The door of a gel imaging cabinet is a hollow plastic skin that needs a lightproof back, held shut by magnets over a 290 x 294 mm opening. From the opening's middle, seen from the front, two 15 N magnets 16 mm across meet it at (165, -121) and (165, 49), a 4 mm switch stud stands at (165, -26), two hinge leaves lie on it with 4.2 mm screws at (-167, -124/-68/18/74) beside a 7 mm knuckle at x -180, the skin has bosses for 4.2 mm screws at (162, -142/72), (85, -167/166) and (-105, -167/166), and a foam frame of 308 x 312 mm is bonded round the opening. The skin leaves 178 mm to the right, narrowing to 149 mm at the top and 173 mm at the bottom, 176 mm above and 179.5 mm below; 1,000 are made a year.

Magnets have to hold this part directly, so it is steel, a flat 1.5 mm sheet that is laser cut with no bends. Matt black powder coat keeps it from throwing light about in the chamber.

The sheet covers the whole opening and backs the foam frame all round. Its outline follows the inside of the door skin with just under 1 mm to spare, and its left edge stops 1 mm short of the hinge knuckles. On the right it reaches past both magnets, so that their full faces bear on steel.

Ten holes of 5.5 mm take the 4.2 mm screws: six into the skin alone and four through the hinge leaves as well. The 0.65 mm of play each way takes up scatter in the moulded bosses. A screw lies 21 to 23 mm from each magnet, so the pull passes to the skin close to where it acts. The switch stud is pressed into a 4 mm hole.

The part in FreeCAD (millimetres):

```python
"""Door liner, seen from the front; the opening's middle is at (10, 446), and z = 0 is the face toward the opening."""

import math
import FreeCAD as App
import Part
from FreeCAD import Vector


def pairs(x, *others):
    """Places on both sides of the middle."""
    return [(side * x, other) for other in others for side in (-1, 1)]


SHEET = 1.5
M5 = 5.5
WALL = 3.5
DRAFT = 2.5
GAP = 2.5
RIM_Y = 12
JAMB_Y = -32
DOOR_TOP, SEAM_Z, SEAM_R = 626, 260, 12000
DOOR_Y = JAMB_Y - 3
HINGE_AT = (-170, -56)
HINGE_Z = (350, 492)
KNUCKLE = 7
HINGE_HOLE_X = 13
MOVING_PITCH = 56
HINGE_SCREWS = [(HINGE_AT[0] + HINGE_HOLE_X, z + side * MOVING_PITCH / 2) for z in HINGE_Z for side in (-1, 1)]
LINER_SCREWS = [(172, 304), (172, 518), *pairs(95, 279, 612)]
DOOR_SWITCH = (175, 420)

WAIST = (194, 440)
MARGIN = WALL + 1
INSET = MARGIN + (RIM_Y - DOOR_Y) * math.tan(math.radians(DRAFT))


def half_width(z):
    """From the middle to the liner's curved side at height z."""
    end = (181, 150) if z < WAIST[1] else (103, 754)
    dx, dz = WAIST[0] - end[0], WAIST[1] - end[1]
    radius = (dx ** 2 + dz ** 2) / (2 * dx)
    return WAIST[0] - radius + math.sqrt((radius - INSET) ** 2 - (z - WAIST[1]) ** 2)


def side_arc(side, z1, z2):
    """A piece of the left (-1) or right (1) side."""
    return Part.Arc(*[Vector(side * half_width(z), z, 0) for z in (z1, (z1 + z2) / 2, z2)]).toShape()


def hole(at, diameter):
    return Part.makeCylinder(diameter / 2, SHEET, Vector(at[0], at[1], 0))


# The sides start below the seam, which then trims them
low, top = 200, DOOR_TOP - MARGIN
outline = Part.Wire([
    Part.LineSegment(Vector(-half_width(low), low, 0), Vector(half_width(low), low, 0)).toShape(),
    side_arc(1, low, WAIST[1]),
    side_arc(1, WAIST[1], top),
    Part.LineSegment(Vector(half_width(top), top, 0), Vector(-half_width(top), top, 0)).toShape(),
    side_arc(-1, top, WAIST[1]),
    side_arc(-1, WAIST[1], low),
])
liner = Part.Face(outline).extrude(Vector(0, 0, SHEET))

right_of_hinges = Part.makeBox(500, 500, SHEET, Vector(HINGE_AT[0] + KNUCKLE / 2 + 1, 190, 0))
liner = liner.common(right_of_hinges)

seam = Part.makeCylinder(SEAM_R + GAP + MARGIN, SHEET, Vector(0, SEAM_Z - SEAM_R, 0))
liner = liner.cut(seam)

holes = [hole(at, M5) for at in HINGE_SCREWS + LINER_SCREWS] + [hole(DOOR_SWITCH, 4)]
result = liner.cut(Part.makeCompound(holes)).removeSplitter()
Part.show(result)
```
